- Holds the camera behind its window at the nose of an underwater vehicle, and joins it to the pressure hull's front cap.
- Datum: the window's inner face, on the lens axis.
- Window: glass 64 x 36 x 8 mm with bowed ends, clamped by a bezel with M2.5 screws at ±38.5, ±8.
- Camera: M20 x 0.75 barrel; its body, 30 mm across, begins 8 mm behind the datum and ends at 42 mm. A 2.5 mm peg, 10.6 mm below the axis, sets the horizon. A ring 24.6 mm across and 3 mm thick locks it from the front.
- Cap: its face is 96 mm behind the datum, inside a forward rim 50 mm in bore and 7 mm high, with four M3 screws at 45° on a 19.8 mm radius.
- Also carries a front panel (2.9 mm screws at ±38, ±19) and two lamp supports (M3 at ±30, ±7, from behind).
- Sea water at 2 MPa, 3 MPa on test; dry inside. 1,000 a year.

The glass needs a flat metal seat, so the front is a plate of 86 x 48 x 13 mm with an O-ring groove in its face. The window then spans only the 25 mm recess of the lock ring. The plate's margin takes the bezel, panel and lamp screws.

The groove turns its four corners on a radius of 4.5 mm at its inner wall and 6.5 mm at the outer. If it kept parallel to the bezel's 7 mm corners, its inner wall would have a radius of 7 − 5.5 = 1.5 mm there, but a 1.5 mm cord needs at least three times its thickness, 4.5 mm, or it may crease and leak. The groove still lies wholly under the glass. An O-ring of 51 x 1.5 mm fits it: at π × 52.5 = 165 mm, it is 1% longer than the groove's middle line of 163 mm.

Behind it a round neck, 37 mm outside and 32 mm inside, passes the camera's body. Hoop stress on test is 3 × 18.5 / 2.5 = 22 MPa. The neck grows to a 50 mm collar only for its last 12 mm, whose end fills the cap's socket. A radial O-ring seals there, and the M3 threads sit between groove and bore with over 2 mm of metal on each side.

An 8 mm wall, recessed to 4.8 mm for the lock ring, holds the camera, with a notch for its peg.

The case is made from 6061-T6: plate milled, neck turned and bored, rear holes drilled in a jig. One solid piece leaves no joint between window and cap to leak. Hard anodising protects it.

CAD program (build123d, mm):

```python
"""Camera case."""

import math
from collections import namedtuple
from build123d import *

SIDES = (1, -1)
UP = (0, 0, 1)
DOWN = (0, 0, -1)
PITCH = {2: 0.4, 2.5: 0.45, 3: 0.5, 4: 0.7, 6: 1}  # ISO 261 coarse
CLEAR = {2: 2.4, 2.2: 2.5, 2.5: 2.9, 2.9: 3.3, 3: 3.4, 4: 4.5}  # ISO 273 medium; 2.2 and 2.9 are for tapping screws, which it doesn't cover
STRUT_ANGLES = (45, 135, 225, 315)
HULL_Y = 116
CAP_T = 8
FRONT_FACE = HULL_Y - CAP_T
SMALL_GLAND_W = 2
SMALL_GLAND_DEPTH = 1.15
BEZEL_W = 68
BEZEL_H = 40
BEZEL_R = 7
SEAL_INSET = 4.5
SEAL_CORNER_R = 5.5  # on the groove's middle line; the inner wall then turns on 4.5, three times the cord
CASE_Y = 12
CAMERA_KEY_D = 2.5
CAMERA_KEY_R = 10.6
CASE_W, CASE_H, CASE_T, NECK_D, NECK_BORE, NECK_COLLAR_D, NECK_SCREW_R = 86, 48, 13, 37, 32, 50, 19.8
CASE_L = FRONT_FACE - CASE_Y
LENS_D = 20
LENS_RING_D = 24.6
LENS_RING_T = 3
LENS_WALL = 8
BEZEL_SCREWS = [(s * 38.5, k * 8) for s in SIDES for k in SIDES]
FASCIA_SCREWS = [(s * 38, k * 19) for s in SIDES for k in SIDES]
BRACKET_SCREWS = [(s * 30, k * 7) for s in SIDES for k in SIDES]
Drill = namedtuple("Drill", "at along d depth tap pitch sink", defaults=(0, 0, 0))


def polar(r, angle):
    return r * math.cos(math.radians(angle)), r * math.sin(math.radians(angle))


def tapped(at, along, size, depth, pitch=None):
    pitch = pitch or PITCH[size]
    return Drill(at, along, round(size - pitch, 2), depth, size, pitch)


def drill(holes):
    mouths = [(h, Plane(h.at, z_dir=h.along)) for h in holes]
    for tools in ([Solid.make_cylinder(h.d / 2, h.depth + 2 * h.pitch + 2, mouth.offset(-2)) for h, mouth in mouths],
                  [Solid.make_cylinder(h.tap / 2, h.depth + 2, mouth.offset(-2)) for h, mouth in mouths if h.tap],
                  [Solid.make_cone(h.sink / 2 + 0.5, 0, h.sink / 2 + 0.5, mouth.offset(-0.5)) for h, mouth in mouths if h.sink]):
        if tools:
            add(tools, mode=Mode.SUBTRACT)


def profile(points, plane=Plane.XZ):
    """A closed outline; a third number is the radius of the arc that arrives at that point, positive if clockwise."""
    with BuildSketch(plane) as sketch:
        with BuildLine():
            for a, b in zip(points, [*points[1:], points[0]]):
                RadiusArc(a[:2], b[:2], b[2]) if len(b) > 2 else Line(a[:2], b[:2])
        make_face()
    return sketch.sketch


def rounded(w, h, r, grow=0, at=(0, 0), plane=Plane.XY):
    with BuildSketch(plane) as sketch:
        with Locations(at):
            SlotOverall(w + 2 * grow, h + 2 * grow) if r >= h / 2 else RectangleRounded(w + 2 * grow, h + 2 * grow, r + grow)
    return sketch.sketch


def groove(outline, w, depth):
    """An O-ring's groove in the face z = 0; outline(grow) is its middle line."""
    extrude(outline(w / 2) - outline(-w / 2), depth, both=True, mode=Mode.SUBTRACT)


def bowed(grow=0, plane=Plane.XY, r=BEZEL_R):
    """The bezel's outline, with its bowed ends."""
    with BuildSketch(plane) as sketch:
        Circle(BEZEL_W / 2 + grow)
        Rectangle(2 * BEZEL_W, BEZEL_H + 2 * grow, mode=Mode.INTERSECT)
        fillet(sketch.vertices().filter_by(lambda v: abs(v.Y) > 1), r + grow)
    return sketch.sketch


def gland(r, z, w=SMALL_GLAND_W, depth=SMALL_GLAND_DEPTH):
    """A radial O-ring gland in a profile that runs toward -z."""
    return [(r, z + w / 2), (r - depth, z + w / 2), (r - depth, z - w / 2), (r, z - w / 2)]


NECK_SCREWS = [polar(NECK_SCREW_R, a) for a in STRUT_ANGLES]


def window_seal_line(grow=0):
    return bowed(grow - SEAL_INSET, r=SEAL_CORNER_R + SEAL_INSET)


NECK = [(NECK_D / 2, -CASE_T), (NECK_D / 2, 12 - CASE_L), (NECK_COLLAR_D / 2 - 0.03, 12 - CASE_L), *gland(NECK_COLLAR_D / 2 - 0.03, 3.2 - CASE_L),
        (NECK_COLLAR_D / 2 - 0.03, 0.6 - CASE_L), (NECK_COLLAR_D / 2 - 0.4, -CASE_L)]
CASE_HOLES = [*(tapped((x, y, 0), DOWN, 2.5, 6) for x, y in BEZEL_SCREWS), *(Drill((x, y, 0), DOWN, CLEAR[2.9], CASE_T + 2) for x, y in FASCIA_SCREWS),
              *(tapped((x, y, -CASE_T), UP, 3, 7) for x, y in BRACKET_SCREWS), *(tapped((x, y, -CASE_L), UP, 3, 7) for x, y in NECK_SCREWS)]
CAMERA_KEYWAY = Drill((0, -CAMERA_KEY_R, -LENS_RING_T - 0.2), DOWN, CAMERA_KEY_D, LENS_WALL - 1)  # takes the camera's peg, which sets the horizon

with BuildPart() as case:
    extrude(rounded(CASE_W, CASE_H, 6), -CASE_T)
    revolve(profile([(0, -CASE_T), *NECK, (0, -CASE_L)]), Axis.Z)
    groove(window_seal_line, SMALL_GLAND_W, SMALL_GLAND_DEPTH)
    CounterBoreHole(LENS_D / 2 + 0.1, LENS_RING_D / 2 + 0.2, LENS_RING_T + 0.2)
    drill([Drill((0, 0, -CASE_L), UP, NECK_BORE, CASE_L - LENS_WALL), *CASE_HOLES])
    drill([CAMERA_KEYWAY])

result = case.part
```
